Each end of an open toothed belt lies in cross grooves on a moving slider. A cover must keep its teeth from climbing out. Datum: x from the slider's middle, height from the slider's flat bed.

- Belt: 10 wide, 3 mm pitch. Its back stands 1.18 above the bed.
- Grooves: eight, from x = 18 to 39. The slider ends at x = 39.5, and its raised neck fills x up to 8.5.
- Threads for M2.5 in the bed at x = 25.5, y = ±7.2.
- The cover travels in a slot 22 wide, under a steel strip that lies 6.8 above the bed. Nothing may touch the strip.
- Belt pull: 100 N at most, taken by the teeth.
- Two per machine, 120 a year.

The grooves carry the pull, so this piece only has to hold the teeth down. A flat plate does that. It is laser-cut from 3 mm 5052 sheet, then countersunk and anodised.

At 23 x 20.8 it covers seven grooves and half of the last, and leaves 0.6 on each side in the 22 mm slot. Corners are rounded at 2 mm.

The two holes stand beside the belt, 14.4 apart, so the belt needs no holes. They lie 2 mm off the plate's middle, toward the slider's neck. Countersunk heads keep the top flat. Held 1.1 above the bed, the plate squeezes the belt by 0.08, and its top stays 2.7 under the strip. Only the belt holds it up, so the screws must not be pulled tight: once the plate touches the belt they get a sixth of a turn more, and thread lock keeps them there.

The countersinks are about 1.4 deep, so half the thickness remains under each head.

The model, in build123d:

```python
"""Belt clamp. x runs from the slider's middle, z from the axes of the belt's pulleys: the slider's bed lies at z = 14.9."""

import math
from typing import NamedTuple
from build123d import *

X, Y, Z = (1, 0, 0), (0, 1, 0), (0, 0, 1)
CUT = Mode.SUBTRACT
RISING, SINKING = (Align.CENTER, Align.CENTER, Align.MIN), (Align.CENTER, Align.CENTER, Align.MAX)
CLEARANCE = {2: 2.4, 2.5: 2.9, 3: 3.4, 4: 4.5, 5: 5.5, 6: 6.6}  # ISO 273, medium
COUNTERBORE = {2: 4.4, 2.5: 5, 3: 6.2, 4: 7.6, 5: 9.5, 6: 11}
SUNK = "ISO10642"
BELT_3M = (3, 10, 0.8, 0.38, 1.15)


def facing(way, *points):
    """Places whose z points that way."""
    return [Location(Plane(origin=p, x_dir=Y if abs(way[0]) > 0.9 else X, z_dir=way)) for p in points]


def both(*sizes):
    return [sign * size for size in sizes for sign in (-1, 1)]


class Screws(NamedTuple):
    """A set of like screws. The places lie on the joint face, with z toward the heads; grip is the length above that face.
    Those that are locked go in with medium thread lock, which also seals their holes."""

    standard: str
    d: float
    length: float
    grip: float
    places: list
    locked: bool = False

    def heads(self):
        return [p * Pos(0, 0, self.grip) for p in self.places]

    def only(self, *which):
        return self._replace(places=[self.places[k] for k in which])

    def at(self, *frames):
        return self._replace(places=[frame * p for frame in frames for p in self.places])


ARM_TEETH = 32
NECK_W = 20.8
BELT_Z = ARM_TEETH * BELT_3M[0] / (2 * math.pi)
BED_Z = round(BELT_Z - BELT_3M[3], 1)
BELT_CLAMP, BELT_CLAMP_X = (23, NECK_W, 3), 27.5
BELT_SCREWS = Screws(SUNK, 2.5, 10, BELT_CLAMP[2] + 1.1, facing(Z, *[(x, y, BED_Z) for x in both(25.5) for y in both(7.2)]), locked=True)


def rectangle(across, up, radius=0):
    with BuildSketch() as sketch:
        with Locations((sum(across) / 2, sum(up) / 2)):
            Rectangle(abs(across[1] - across[0]), abs(up[1] - up[0]))
        if radius:
            fillet(sketch.vertices(), radius)
    return sketch.sketch


def prism(sketch, axis, span, mode=Mode.ADD):
    """Extrudes between two coordinates: along X from a sketch in (y, z), along Y from (x, z), along Z from (x, y)."""
    low, high = sorted(span)
    plane = {X: Plane.YZ.offset(low), Y: Plane.XZ.offset(-low), Z: Plane.XY.offset(low)}[axis]
    extrude(plane * sketch, high - low, dir=axis, mode=mode)


def drill(places, d, depth, lead_in=0):
    with Locations(*places):
        Cylinder(d / 2, depth, align=SINKING, mode=CUT)
        if lead_in:
            Cone(d / 2, d / 2 + lead_in, lead_in, align=SINKING, mode=CUT)


def clear(screws, sink=0):
    """Clearance holes; countersunk, or counterbored for sink above the heads' seats."""
    seats = screws.heads()
    drill(seats, CLEARANCE[screws.d], screws.grip)
    with Locations(*seats):
        if screws.standard == SUNK:
            Cone(CLEARANCE[screws.d] / 2, 1.12 * screws.d, 1.12 * screws.d - CLEARANCE[screws.d] / 2, align=SINKING, mode=CUT)
        elif sink:
            Cylinder(COUNTERBORE[screws.d] / 2, sink, align=RISING, mode=CUT)


def belt_clamp_outline():
    return rectangle([BELT_CLAMP_X + x for x in both(BELT_CLAMP[0] / 2)], both(BELT_CLAMP[1] / 2), 2)


with BuildPart() as clamp:
    prism(belt_clamp_outline(), Z, (BED_Z + BELT_SCREWS.grip - BELT_CLAMP[2], BED_Z + BELT_SCREWS.grip))
    clear(BELT_SCREWS.only(2, 3))

result = clamp.part
```
